The plate forms the right flank of a tracked mower's body. Coordinates are (y rearward, z above ground), in mm.
- Its outer face lies 520 from the machine's middle; the deck moves 3 inside its inner face, at 516.
- Welded neighbours: track beam, top z 150, y −385 to 452; 40 × 50 tubes at (−545, 330) and (440, 325); a 40 × 50 sill along the inner face, y −525 to 230, z 305 to 355, which the lift's bosses pass through; rear box, y 470–580, z 330–620.
- Hood: radius 720 about (−162, −100), nose y −585; M6 screws at (−567, 366), (−567, 453), and on radius 702 at 2.2°, 16° and 29.8° forward.
- Gearbox: Ø60 snout at (312, 363), four M10 on a 96 circle, first at 65°; its doubler has M6 holes at (274, 268) and (350, 268).
- Lift: Ø30 spigots at (−444, 334) and (10, 334); M10 post at (−2, 478); a pin at (−308, 490) enters from outside.
- Box air leaves at (526, 478).
- Bump load: 2.7 kN upward; gussets at y −336, −112 and 185 take the twist to the sill, and the sill to the front tube and to a middle one at y −180; the gusset at y 417 takes it to the rear tube.
- 300 yearly.

The plate locates hood, lift and drive to one another, so I cut nearly all their openings in one laser program from 4 mm S235, which welds well. At 300 a year a blanking die would not pay.

The lower edge reaches z 142, 8 mm below the beam's top, which leaves a ledge for the weld. The front follows the hood's arc and nose.

Between hood and rear box the top edge is free, so it is folded inward as a 35 mm rail. Reliefs of 4 mm at both ends keep the bend clear of its neighbours.

A large window ahead of y −220 lets the lift pin at (−308, 490) in from outside. Fourteen slots of 26 × 5 mm, set in a rosette, let the box's air out.

Holes for M6 are 6.6 mm and for M10 11 mm; the doubler's two are drilled to 6 mm, for studs pressed flush inside, where the deck passes. The plate also has a divided crescent under the rail, a 16 mm and a 24 mm hole, and a small slot in the nose.

CAD program (build123d, mm):

```python
"""Right side plate. x = 0 is its outer face and +x points inward; y and z are the machine's."""

from math import cos, radians, sin, tan
from build123d import *

SIDES = (1, -1)  # left, right
Y = Vector(0, 1, 0)
Z = Vector(0, 0, 1)
CLEAR = {3: 3.4, 4: 4.5, 5: 5.5, 6: 6.6, 8: 9, 10: 11, 12: 13, 16: 16.5}  # holes for screws
PLATE, SHEET = 4, 1.5
NOSE_Y, TAIL_Y, TOP_Z = -585, 580, 620
NOSE_Z, CHIN_Y, CHIN_Z = 317, -564, 297
LEG_Y = (-364, 440)
HOOD_R, CROWN_Y, HOOD_ARC, HOOD_BACK_Y = 720, -162, 34.5, -152
HOOD_AXIS_Z = TOP_Z - HOOD_R
HOOD_SCREW_IN, HOOD_SCREW_Z, HOOD_SCREW_ANGLES = 18, (366, 453), (2.2, 16, 29.8)
RAIL_W = 35
RELIEF = 4
SPARE_HOLE, SPARE_D, NOSE_SLOT = (-495, 318), 16, (-525, 347)
CRESCENT_Y, CRESCENT_Z, CRESCENT_W, CRESCENT_H, CRESCENT_BAR = 151, 579, 356, 53, 42
BOX_Y = 470
BOX_Z = 330
FAN_AT = (526, 478)
FAN = 92
FAN_HOLES = 82.5
SOCKET_AT, SOCKET_SCREW = (532, 578), 21
SPROCKET_Y = 312
SPROCKET_Z = 363
BEAM_Z = 150
DRIVE_SCREWS = [(SPROCKET_Y + side * 38, 268) for side in SIDES]
DRIVE_HOLE, DRIVE_HOLE_D = (SPROCKET_Y, 293), 24
GEAR_LEAN = 20
GEAR_PCD = 96
SNOUT_D = 60
GEAR_BOLTS = [(SPROCKET_Y + GEAR_PCD / 2 * cos(a), SPROCKET_Z + GEAR_PCD / 2 * sin(a)) for a in (radians(45 + GEAR_LEAN + 90 * k) for k in range(4))]
PIVOT_Y = (-444, 10)
PIVOT_Z = 334
BOSS_SPIGOT = 30
POST_Y = -2
POST_Z = 478


def outline(*corners):
    """A face through corners (x, y) or (x, y, radius)."""
    with BuildSketch(mode=Mode.PRIVATE) as sketch:
        Polygon(*(c[:2] for c in corners), align=None)
        for c in corners:
            if len(c) == 3:
                fillet(sketch.vertices().sort_by_distance((*c[:2], 0))[0], c[2])
    face = sketch.sketch.face()
    return face if face.normal_at().Z > 0 else -face


def folded(line, t, bend=1):
    """The section of a sheet that lies to the left of the line, bent at a radius of so many thicknesses."""
    inner, outer = (bend * t,), ((bend + 1) * t,)
    ways = [(Vector(b) - Vector(a)).normalized() for a, b in zip(line, line[1:])]
    near, far = [], []
    for point, a, b in zip(line, ways[:1] + ways, ways + ways[-1:]):
        other = Vector(point) + Z.cross(a + b) * (t / (1 + a.dot(b)))
        turn = a.cross(b).Z
        radii = [(), ()] if abs(turn) < 1e-6 else [outer, inner] if turn > 0 else [inner, outer]
        near.append((*point, *radii[0]))
        far.append((other.X, other.Y, *radii[1]))
    return outline(*near, *far[::-1])


def holes(d, places):
    """Round holes in the open sketch."""
    with Locations(*places):
        Circle(d / 2, mode=Mode.SUBTRACT)


def square(half):
    return [(i * half, j * half) for i in SIDES for j in SIDES]


def polar(r, angle, centre=(0, 0)):
    return centre[0] + r * cos(radians(angle)), centre[1] + r * sin(radians(angle))


def on_hood(angle, inside=0):
    return polar(HOOD_R - inside, 90 + angle, (CROWN_Y, HOOD_AXIS_Z))


def brow(inside=0):
    """The corner between the nose and the slope of the hood."""
    y, z = on_hood(HOOD_ARC, inside)
    return NOSE_Y + inside, z - (y - NOSE_Y - inside) * tan(radians(HOOD_ARC))


HOOD_SCREWS = [(NOSE_Y + HOOD_SCREW_IN, z) for z in HOOD_SCREW_Z] + [on_hood(a, HOOD_SCREW_IN) for a in HOOD_SCREW_ANGLES]
FAN_SCREWS = [(FAN_AT[0] + y, FAN_AT[1] + z) for y, z in square(FAN_HOLES / 2)]
SOCKET_SCREWS = [(SOCKET_AT[0] + side * SOCKET_SCREW, SOCKET_AT[1]) for side in SIDES]
side = -1

rail_foot = TOP_Z - 3 * PLATE
with BuildPart() as part:
    with BuildSketch(Plane.YZ) as sketch:
        add(outline((NOSE_Y, NOSE_Z, 12), (CHIN_Y + 2, CHIN_Z - 2, 12), (LEG_Y[0], CHIN_Z - 2, 60), (LEG_Y[0], BEAM_Z - 8), (LEG_Y[1], BEAM_Z - 8),
                    (LEG_Y[1], 255, 30), (TAIL_Y, BOX_Z - 4), (TAIL_Y, TOP_Z), (BOX_Y, TOP_Z), (BOX_Y, rail_foot), (HOOD_BACK_Y, rail_foot),
                    (HOOD_BACK_Y, TOP_Z), on_hood(0), on_hood(HOOD_ARC), (*brow(), 2 * SHEET)))
        with BuildLine():
            ThreePointArc(on_hood(0), on_hood(HOOD_ARC / 2), on_hood(HOOD_ARC))
            Line(on_hood(HOOD_ARC), on_hood(0))
        make_face()
        with BuildLine():  # window onto the lift
            sill = Polyline((-220, 492), (-220, 355), (-491, 355))
            nook = RadiusArc(sill @ 1, (-533, 392), -48)
            jamb = Line(nook @ 1, (-533, 462))
            arch = RadiusArc(jamb @ 1, (-306, 553), 640)
            RadiusArc(arch @ 1, sill @ 0, -78)
        make_face(mode=Mode.SUBTRACT)
        fillet([sketch.vertices().sort_by_distance(corner)[0] for corner in (*sill.vertices(), jamb @ 0, jamb @ 1, arch @ 1)], 4)
        with BuildLine():  # the two halves of the crescent
            ends = [(CRESCENT_Y + i * CRESCENT_W / 2, CRESCENT_Z) for i in SIDES]
            ThreePointArc(ends[0], (CRESCENT_Y, CRESCENT_Z - CRESCENT_H), ends[1])
            Line(*ends)
        make_face(mode=Mode.SUBTRACT)
        with Locations((CRESCENT_Y, CRESCENT_Z - CRESCENT_H / 2)):
            Rectangle(CRESCENT_BAR, CRESCENT_H + 4)
        fillet(sketch.vertices().filter_by_position(Axis.Y, CRESCENT_Z - CRESCENT_H, CRESCENT_Z + 1).filter_by_position(Axis.X, ends[1][0] - 1, ends[0][0] + 1), 2)
        holes(CLEAR[6], HOOD_SCREWS)
        holes(BOSS_SPIGOT + 0.3, [(y, PIVOT_Z) for y in PIVOT_Y])
        holes(SPARE_D, [SPARE_HOLE])
        holes(DRIVE_HOLE_D, [DRIVE_HOLE])
        with Locations(NOSE_SLOT):
            SlotOverall(24, PLATE, mode=Mode.SUBTRACT)
        holes(CLEAR[10], [(POST_Y, POST_Z), *GEAR_BOLTS])
        holes(SNOUT_D + 0.4, [(SPROCKET_Y, SPROCKET_Z)])
        holes(6, DRIVE_SCREWS)  # for clinch studs, flush inside where the deck passes
        if side > 0:
            holes(FAN - 6, [FAN_AT])
            holes(CLEAR[4], FAN_SCREWS)
            holes(23, [SOCKET_AT])
            holes(4, SOCKET_SCREWS)
        else:  # rosette that lets the cooling air out
            with Locations(FAN_AT), PolarLocations(32, 14):
                SlotOverall(26, 5, mode=Mode.SUBTRACT)
    extrude(amount=-PLATE)
    with BuildSketch(Plane.XZ.offset(-HOOD_BACK_Y - RELIEF)):
        add(folded([(0, rail_foot), (0, TOP_Z), (-RAIL_W, TOP_Z)], PLATE))
    extrude(amount=BOX_Y - HOOD_BACK_Y - 2 * RELIEF, dir=Y)
    if side < 0:
        mirror(about=Plane.YZ, mode=Mode.REPLACE)

result = part.part
```
